- Holds twelve cables where they pass from a cart's battery bay to its steering axle.
- Datum: the cart's centre line, and the underside of a steel frame tube that runs across the cart. The tube is 100 high, and its vertical face is free for this part.
- Cable positions, sideways and below the datum: ±75 at 17; ±260 at 69; ±225 at 91; ±16 at 161; ±20 at 193; ±16 at 225.
- Each cable has a bought split grommet for a 22 mm hole in 3 mm sheet, with a 28 mm flange.
- Two steering units swing past. More than 200 from the centre line, stay above 135 below the datum.
- Load: the cables' weight and an occasional tug.
- Dry indoor air; 40 a year.

The cable positions and the swinging units draw the outline. The upper part is 570 wide. At the sides it ends 117 below the tube, clear of the steering units. Only a tongue 90 wide reaches down in the middle, to 249, for the six lowest cables.

The grommets ask for 3 mm sheet and 22 mm holes. The closest holes are 32 apart, which leaves 10 of steel between them and 4 between the grommets' flanges. At least 13 remains to any edge.

The plate laps 40 up the tube's face, which gives room for the weld. It is a flat laser-cut blank in S355 without bends, with its corners rounded to 8, and it is painted after welding.

The part in CadQuery (millimetres):

```python
"""Cable plate. x runs across the cart from its centre line, y up from the floor (the tube's underside is at 589), and z toward the tube."""

import cadquery as cq

FRAME_TOP = 689
RAIL_H = 100
FRAME_UNDER = FRAME_TOP - RAIL_H
DUCT_Y = 365
CABLE_PLATE_T, GROMMET_HOLE = 3, 22
TRUNK_Y, TRUNK_Z = 75, 572  # the two highest holes: from the centre line, and above the floor
WAYS_B = {
    "trunk B": (9, (-TRUNK_Y, TRUNK_Z), (20 - DUCT_Y, 28), (404, 500)), "sonar B": (6, (TRUNK_Y, TRUNK_Z), (DUCT_Y - 28, 34), (404, 512)),
    "left motor": (9, (-20, 396), (-DUCT_Y - 20, 0), (404, 470)), "right motor": (9, (16, 364), (-DUCT_Y, 14), (391, 485)),
    "left feedback": (6, (-16, 428), (DUCT_Y + 21, 0), (418, 486)), "right feedback": (6, (16, 428), (DUCT_Y + 28, 8), (418, 475)),
    "left angle": (6, (-16, 364), (DUCT_Y + 14, 26), (380, 472)), "right angle": (6, (20, 396), (DUCT_Y + 6, 16), (404, 462)),
    "left limit 1": (4, (-225, 498), (DUCT_Y - 2, 22), (391, 498)), "left limit 2": (4, (-260, 520), (DUCT_Y - 8, 41), (380, 520)),
    "right limit 1": (4, (260, 520), (DUCT_Y - 20, 12), (426, 520)), "right limit 2": (4, (225, 498), (DUCT_Y - 14, 12), (426, 498)),
}

side = [(45, 340), (45, 420), (230, 472), (285, 472), (285, FRAME_UNDER + 40)]
ways = WAYS_B

result = (
    cq.Workplane("XY")
    .polyline(side + [(-y, z) for y, z in reversed(side)])
    .close()
    .extrude(CABLE_PLATE_T)
    .edges("|Z")
    .fillet(8)
    .faces(">Z")
    .workplane(origin=(0, 0, 0))
    .pushPoints([way[1] for way in ways.values()])
    .hole(GROMMET_HOLE)
)
```
